This is the outer wall of a gripping head's frame. One jaw slides in and out through it on two bars. Datum: the axis of the jaw's cylinder, y sideways, z up.

- Cylinder: tube 60 mm, passing through; its flange lies outside on four M10 screws, 74 mm square. It pulls outward with 20.1 kN at every grip.
- Bar bushes at y = 240 and −130, z = 0: each has an 88 mm neck that passes through, floats 2 mm each way and swivels. Its seat is bolted outside on four M12, 98 mm square.
- A link, 45 by 15 mm, runs through at z = 92 to 107, its centre wandering from y = 153 to 183. It is threaded in with its 60 mm eye.
- Frame: deck underside at z = 155, lower edge at −195, end walls behind with outer faces 820 mm apart.
- The welded frame cannot be machined.
- 60 a year.

Thickness comes first, because the cylinder bends this wall at every grip. Taken as a plain strip between the end walls, it sees 20.1 kN × 780 / 4 = 3.9 kN m. With 20 mm of plate, 350 high less the cylinder's hole, that is 204 MPa. With 15 mm it would be 363 MPa, beyond S235. The deck welded along its top takes a share, so the real stress is lower.

The blank is 820 by 350 mm, flush with the end walls, and laser cut. All openings are made before welding, since the bushes align themselves. Their holes are 96 mm, leaving 4 mm round each neck for float and swivel. The cylinder's hole is 62 mm. The M10 and M12 holes are tapped in a jig.

For the link I cut a notch from y = 110 to 235, starting at z = 80 and open at the top. It passes the 60 mm eye, and the deck closes it afterwards.

The part in FreeCAD (millimetres):

```python
"""Main wall."""

import FreeCAD as App
import Part
from FreeCAD import Vector

SIDES = (-1, 1)
FRAME, WALL_T, FRAME_Z, FRAME_TOP = 820, 20, 1600, 1950
MAIN_Z = 1795
BAR_YS = (240, -130)
BUSH_HOLE = 96
HOUSING_PITCH = 98
HOUSING_SCREW = 12
CLAMP_TUBE = 60
CLAMP_PITCH = 74
CLAMP_SCREW = 10
LINK_NOTCH = (110, 235, 80)  # from y, to y, height above the bars


def square(pitch, other=None):
    return [(i * pitch / 2, j * (other or pitch) / 2) for i in SIDES for j in SIDES]


def holes(d, points):
    return [
        Part.makeCylinder(d / 2, WALL_T, Vector(-WALL_T, y, z), Vector(1, 0, 0))
        for y, z in points
    ]


def guide_holes():
    """The ways for two bushes and a cylinder, through a wall."""
    tools = []
    for bar_y in BAR_YS:
        tools += holes(BUSH_HOLE, [(bar_y, 0)])
        tools += holes(HOUSING_SCREW, [(bar_y + y, z) for y, z in square(HOUSING_PITCH)])
    return tools + holes(CLAMP_TUBE + 2, [(0, 0)])


low, high = FRAME_Z - MAIN_Z, FRAME_TOP - MAIN_Z
wall = Part.makeBox(WALL_T, FRAME, high - low, Vector(-WALL_T, -FRAME / 2, low))
notch = Part.makeBox(
    WALL_T,
    LINK_NOTCH[1] - LINK_NOTCH[0],
    high,
    Vector(-WALL_T, LINK_NOTCH[0], LINK_NOTCH[2]),
)
wall = wall.cut([notch] + guide_holes() + holes(CLAMP_SCREW, square(CLAMP_PITCH)))

result = wall
Part.show(result)
```
